On a field robot the battery hatch in the wooden deck is closed by the computer case that stands over it. This seal keeps rain and dust out between the two. The hatch is 100 x 166 mm with 6 mm corners. Around it runs a groove in the deck, 5 mm wide and 1 mm deep, whose centre line is a rectangle of 110 x 176 mm with 11 mm corners. Rubber feet hold the case's flat floor 1 mm above the deck. Only the case's weight of about 12 N and two elastic cords press it down, and it is lifted off often. One seal is needed a year.

From the groove's floor to the case there are 2 mm. I take closed-cell foam 3 mm thick, so it is squeezed by a third. That takes up some unevenness in the plywood and still lets the case settle on its feet.

The strip is 3 mm wide in the 5 mm groove, which leaves it 1 mm on each side to bulge. A narrow strip also keeps the force down. The ring is about 553 mm long, so it has 1,660 mm² of face, and every 10 kPa of foam pressure costs 17 N. The case's weight alone may not close it, so a soft grade is needed and the cords do the rest.

It is cut in one piece from self-adhesive sheet, without a joint that could leak. The adhesive side goes into the groove, so the seal stays on the deck when the case is lifted.

The part in OpenSCAD (millimetres):

```openscad
// Hatch gasket.

$fn = 96;

SEAL_W = 3;
GASKET_T = 3;
HATCH_W = 100;
HATCH_L = 166;
HATCH_R = 6;
HATCH_LAND = 5;
HATCH_LINE = [HATCH_W + 2 * HATCH_LAND, HATCH_L + 2 * HATCH_LAND, HATCH_R + HATCH_LAND];

module rounded_rectangle(x, y, r) {
    offset(r = r)
        square([x - 2 * r, y - 2 * r], center = true);
}

// A strip of that width along a rounded rectangle (x, y, corner radius).
module band(line, width) {
    x = line[0];
    y = line[1];
    r = line[2];
    difference() {
        rounded_rectangle(x + width, y + width, r + width / 2);
        rounded_rectangle(x - width, y - width, r - width / 2);
    }
}

linear_extrude(height = GASKET_T)
    band(HATCH_LINE, SEAL_W);
```
